This post is the front left corner and leg of a chest of drawers. Measure from its inner face (toward the drawers), its rear face and the floor.

- A 3 mm pad lies underneath; the top rests at 977.
- Side rails, 22 × 43 high, meet the rear face, centred at heights 112.5 and 955.5. Their outer faces are 50 from the inner face.
- A panel with a 6 mm tongue, centred 39 from the inner face, stands from 128 to 939. It enters 7.5 and needs 2.5 more to swell.
- Cross rails meet the inner face, their fronts 35 ahead of the rear face: 22 × 43 high at 112.5; 75 × 27 high at 288.5, 456.5, 624.5 and 792.5; 75 × 30 high at 962.
- Runner ends, 24 long, 21.2 high and 8.3 thick, with 7 mm corner radii, sink flush into the inner face, centred every 168 from 204.5. Each takes a 3.5 × 25 screw, 13 from the rear face.

It carries 430 N, indoors. Scratches must sand out. We need 2,000 yearly.

The rails fix the outline: a 50 × 35 mm post finishes flush with them on both visible faces. Solid oak can be sanded. It is planed, sawn to 974 mm, then grooved and drilled on the router.

Load isn't the problem: 430 N on 1,750 mm² is 0.25 MPa, and still under 0.5 MPa where the post is drilled. The joints need the wood. Each rail gets two 8 mm dowels in holes 21 mm deep. Holes from the rear face stay 14 mm clear of those from the inner face.

The panel groove is 10 mm deep, for 7.5 mm of tongue and 2.5 mm of swelling. It stops above the foot. Five housings, 8.3 mm deep, take the runner ends. Each runner lies on the housing's lower wall, with 0.5 mm above and 1 mm at the end, and has a screw pilot behind it.

The outer front edge is rounded to 3 mm. Other exposed long edges are eased by 1 mm but stay square where a rail meets them flush. The edges around the sawn foot stay square.

The part in CadQuery (millimetres):

```python
"""Front post left. The origin is on the floor under its centre, a pad's thickness below its foot; the drawers lie toward +x, the rear face toward +y."""

import cadquery as cq

HEIGHT = 1000
TOP_T = 23
POST_W, POST_D, POST_R = 50, 35, 3
RAIL_H, TOP_RAIL_H, DIVIDER_H = 43, 30, 27
RAIL_T = 22
DRAWERS, OPENING_H = 5, 141
EASE = 1  # on planed edges
PAD_T = 3
PLAY = 0.5  # beside sawn edges
DOWEL_PITCH = 16
DOWEL_HOLE, DOWEL_DEPTH = 8.1, 21
GROOVE_W, POST_GROOVE, RAIL_GROOVE = 6.35, 10, 6  # width of a quarter-inch cutter, and depths
GAP = 1.5
TRACK_H = 22
TRACK_DEPTH = 6
RUNNER_T, RUNNER_PLAY, RUNNER_SIDE_PLAY, NOSE_R = 15, 0.8, 0.8, 7
LAP_L = 24
LAP_ROOM = 1
RUNNER_SCREW_EDGE = 13
SHORT_SCREW = (3.5, 25)
PILOT = {3: 2.1, 3.5: 2.5, 5: 3.5}
PILOT_ROOM = 0.6
CASE_TOP = HEIGHT - TOP_T
PITCH = OPENING_H + DIVIDER_H
SILL = CASE_TOP - TOP_RAIL_H - DRAWERS * PITCH + DIVIDER_H
CASE_BOTTOM = SILL - RAIL_H
CASE_MIDDLE = (CASE_TOP + CASE_BOTTOM) / 2
RAIL_Z = [CASE_BOTTOM + RAIL_H / 2, CASE_TOP - RAIL_H / 2]
TOP_RAIL_Z = CASE_TOP - TOP_RAIL_H / 2
DIVIDER_Z = [SILL + n * PITCH - DIVIDER_H / 2 for n in range(1, DRAWERS)]
RUNNER_Z = [SILL + OPENING_H / 2 + n * PITCH for n in range(DRAWERS)]
POST_GROOVE_L = CASE_TOP - RAIL_H - SILL + 2 * RAIL_GROOVE
UPRIGHT_PAIR, LEVEL_PAIR = [(0, s * DOWEL_PITCH / 2) for s in (-1, 1)], [(s * DOWEL_PITCH / 2, 0) for s in (-1, 1)]
SIDE_PAIR = [(y, z - RAIL_GROOVE / 2) for y, z in UPRIGHT_PAIR]  # in a lower side rail, clear of its groove
FRONT_DOWELS = [((RAIL_T - POST_D) / 2, RAIL_Z[0] + z) for _, z in UPRIGHT_PAIR] + [(y, z) for z in DIVIDER_Z + [TOP_RAIL_Z] for y, _ in LEVEL_PAIR]
SIDE_DOWEL_Z = [level + s * z for level, s in zip(RAIL_Z, (1, -1)) for _, z in SIDE_PAIR]
RUNNER_H, RUNNER_PROUD = TRACK_H - RUNNER_PLAY, GAP + TRACK_DEPTH - RUNNER_SIDE_PLAY
LAP_T = RUNNER_T - RUNNER_PROUD


def pilot_depth(screw, through):
    return screw[1] - through + PILOT_ROOM


def blind_holes(d, depth, plane, points):
    return cq.Workplane(plane).pushPoints(points).circle(d / 2).extrude(-depth)


def eased_edges():
    """A left post's edges (x, y) and the stretches along which they are eased; they stay square where a rail meets them flush."""
    x, y, leg = POST_W / 2, -POST_D / 2, (PAD_T, CASE_BOTTOM)
    openings = [(z - OPENING_H / 2, z + OPENING_H / 2) for z in RUNNER_Z]
    return [(x, y, [leg] + openings), (-x, -y, [leg, (SILL, CASE_TOP - RAIL_H)]), (x, -y, [leg])]


inner = cq.Plane(origin=(POST_W / 2, 0, 0), xDir=(0, 1, 0), normal=(1, 0, 0))
housing_floor = cq.Plane(origin=(POST_W / 2 - LAP_T, 0, 0), xDir=(0, 1, 0), normal=(1, 0, 0))
side = cq.Plane(origin=(0, POST_D / 2, 0), xDir=(-1, 0, 0), normal=(0, 1, 0))
side_rail = (POST_W - RAIL_T) / 2

blank = cq.Workplane("XY", origin=(0, 0, PAD_T)).rect(POST_W, POST_D).extrude(CASE_TOP - PAD_T)
part = blank.edges("|Z").edges("<X and <Y").fillet(POST_R)
rounded = blank.edges("|Z").fillet(EASE)
for x, y, stretches in eased_edges():
    for low, high in stretches:
        corner = cq.Workplane("XY", origin=(x, y, low)).rect(2 * EASE, 2 * EASE).extrude(high - low)
        part = part.cut(corner.cut(rounded))

# Side rails and panel
part = part.cut(blind_holes(DOWEL_HOLE, DOWEL_DEPTH, side, [(side_rail, z) for z in SIDE_DOWEL_Z]))
part = part.cut(
    cq.Workplane(side)
    .center(side_rail, CASE_MIDDLE)
    .slot2D(POST_GROOVE_L + GROOVE_W, GROOVE_W, 90)
    .extrude(-POST_GROOVE)
)

# Rails across the case
part = part.cut(blind_holes(DOWEL_HOLE, DOWEL_DEPTH, inner, FRONT_DOWELS))

# The runners lie on the lower walls of these housings, with room above and at the ends
part = part.cut(
    cq.Workplane(inner)
    .pushPoints([(POST_D / 2, z + PLAY / 2) for z in RUNNER_Z])
    .rect(2 * (LAP_L + LAP_ROOM), RUNNER_H + PLAY)
    .extrude(-LAP_T)
    .edges("|X")
    .fillet(NOSE_R)
)
part = part.cut(
    blind_holes(
        PILOT[SHORT_SCREW[0]],
        pilot_depth(SHORT_SCREW, LAP_T),
        housing_floor,
        [(POST_D / 2 - RUNNER_SCREW_EDGE, z) for z in RUNNER_Z],
    )
)

result = part
```
